- 400 a year, for sprung electrodes that slide at every weld, up to 1,500 times an hour.
- Datum: underside of the guide block, rod fully out, z up.
- Two bronze bushes, 6 mm bore, at z −2 to 8 and 54 to 64. The rod slides up 16 mm.
- A collar is pinned across the rod at z 20 with a 3 mm spring pin, which runs front to back.
- A spring seat, 4 mm bore and 7 mm long, is pressed on with its underside at z 65.
- Below, a washer of 5.2 mm bore bears upward at z −25. Under it an insulating sleeve of 5 mm bore is pressed on, down to z −44.5. A 2.5 mm dowel crosses both sleeve and rod at z −38.5, also front to back.
- Load: 62 N upward, 18 mm in front of the axis and 12.7 mm to one side.

Constant sliding in bronze asks for a hard, smooth rod that doesn't rust. It is 420 stainless, turned at both ends, hardened to 50 HRC and ground to 5.97 mm, which leaves 0.03 mm in the bushes.

The rod is 116 mm long. Its foot is 5.05 mm for the sleeve's press fit, and its top 4.02 mm for the spring seat. The step at the foot forms the shoulder for the washer. It stays 7 mm below the lower bush when the rod is fully up, so only ground surface runs in the bronze.

The pin hole is a weak section. The 62 N load, 18 mm in front, gives 1.1 N m at the lower bush and at most 0.78 N m at the hole. Over the 6 mm³ left there, that is about 130 MPa. The sideways lever adds some 15 MPa, and the sum is low for this hardness. Both cross holes are reamed before hardening, while the steel can still be cut.

The part in OpenSCAD (millimetres):

```openscad
/*
Plunger rod, built up from its foot: z = 0 here is z -44 in the brief, and the front is toward -y.

ROD_Z0, ROD_SHOULDER, SEAT_Z, CROSS_PIN_Z and HOLDER_Z are heights above the floor, where the guide block's underside is at 862.
*/

$fn = 96;
eps = 0.01;

ROD_D = 5.97;
ROD_Z0 = 818;
ROD_SHOULDER = 837;
ROD_FOOT_D = 5.05;
ROD_TOP_D = 4.02;
SEAT_Z = 927;
SEAT_T = 3;
SEAT_PILOT = 4;
CROSS_PIN_D = 3;
CROSS_PIN_Z = 882;
THRUST_T = 3;
SLEEVE_FLANGE = 4;
HOLDER_Z = ROD_SHOULDER - THRUST_T - SLEEVE_FLANGE;
HOLDER_H = 13;
DOWEL_D = 2.5;
DOWEL_Z = -HOLDER_H / 2;
ROD_L = SEAT_Z + SEAT_T + SEAT_PILOT - ROD_Z0;
ROD_HOLES = [[CROSS_PIN_Z, CROSS_PIN_D], [HOLDER_Z + DOWEL_Z, DOWEL_D]];  // [z, d]

shoulder = ROD_SHOULDER - ROD_Z0;
seat = SEAT_Z - ROD_Z0;

// Cross holes, drilled through the rod from front to back.
module drill(holes) {
    for (hole = holes)
        translate([0, -ROD_D / 2 - eps, hole[0] - ROD_Z0])
            rotate([-90, 0, 0])
                cylinder(d = hole[1], h = ROD_D + 2 * eps);
}

// A half section (diameter, z) to revolve about z.
module turned(profile) {
    rotate_extrude()
        polygon([for (p = profile) [p[0] / 2, p[1]]]);
}

difference() {
    turned([
        [0, 0], [ROD_FOOT_D - 1, 0], [ROD_FOOT_D, 0.5], [ROD_FOOT_D, shoulder],
        [ROD_D, shoulder], [ROD_D, seat],
        [ROD_TOP_D, seat], [ROD_TOP_D, ROD_L - 0.5], [ROD_TOP_D - 1, ROD_L], [0, ROD_L]
    ]);
    drill(ROD_HOLES);
}
```
